A robot's squeegee trails behind it and swings 25 degrees each way about a vertical axis; this part is that axis. It hangs from the underside of an 8 mm aluminium plate, which can be reached from above until a battery is laid flat on it, over the axis, and carries a sleeve with two flanged polymer bushes of 16.03 mm bore and 24 mm flange diameter, whose stack is 30 mm long; the space below ends 45 mm under the plate. The squeegee hangs on it with 45 N, backing into a wall bends it with 26 N m at the plate, it is splashed with salty water, and 1,000 are made a year.

The post is a bearing surface, a shoulder and a thread on one axis, so it is turned, from 316 stainless steel. 303 cuts more cleanly, but the sulphides that help it cut also make it pit in salty water, and a pitted shank wears the bushes. A coating would wear off in them. 316 turns more slowly but stands the splashes bare.

The shank is 15.94 mm, for 0.09 mm of running clearance. It is 30.3 mm long to the shoulder, so the 30 mm stack keeps 0.3 mm of end play when the post is drawn hard against the plate. The 24 mm head covers the lower bush's flange and carries the squeegee.

An M8 thread, 16 mm deep, takes a countersunk screw from above. Round that hole the shank keeps 372 mm³, so 26 N m gives 70 MPa. Two flats, 21 mm across, on the lowest 4 mm of the head let a spanner hold the post while the screw is tightened.

The part in CadQuery (millimetres):

```python
"""Swing post, of bare 316 stainless steel."""

import cadquery as cq

SIDES = (-1, 1)

PITCH = {3: 0.5, 4: 0.7, 5: 0.8, 6: 1, 8: 1.25, 10: 1.5}
POST_SEAT = 16
SLEEVE_L = 28


def tapped(body, size, length):
    """A blind thread down from the top face, with the tap drill's run-out."""
    return (
        body
        .faces(">Z").workplane(origin=(0, 0, 0)).hole(size, length)
        .faces(">Z").workplane(origin=(0, 0, 0)).hole(size - PITCH[size], length + 3 * PITCH[size])
    )


SWING_POST = [(POST_SEAT / 2 - 0.53, 0), (POST_SEAT / 2 - 0.03, -0.5), (POST_SEAT / 2 - 0.03, -SLEEVE_L - 2.3),
              (12, -SLEEVE_L - 2.3), (12, -SLEEVE_L - 8)]
SPANNER = 21

post = (
    cq.Workplane("XZ")
    .polyline([(0, 0), *SWING_POST, (0, SWING_POST[-1][1])])
    .close()
    .revolve(360, (0, 0, 0), (0, 1, 0))
)
post = tapped(post, 8, 16)

flats = (
    cq.Workplane("XY", origin=(0, 0, SWING_POST[-1][1]))
    .pushPoints([(side * (SPANNER / 2 + 15) / 2, 0) for side in SIDES])
    .rect(15 - SPANNER / 2, 30)
    .extrude(4)
)

result = post.cut(flats)
```
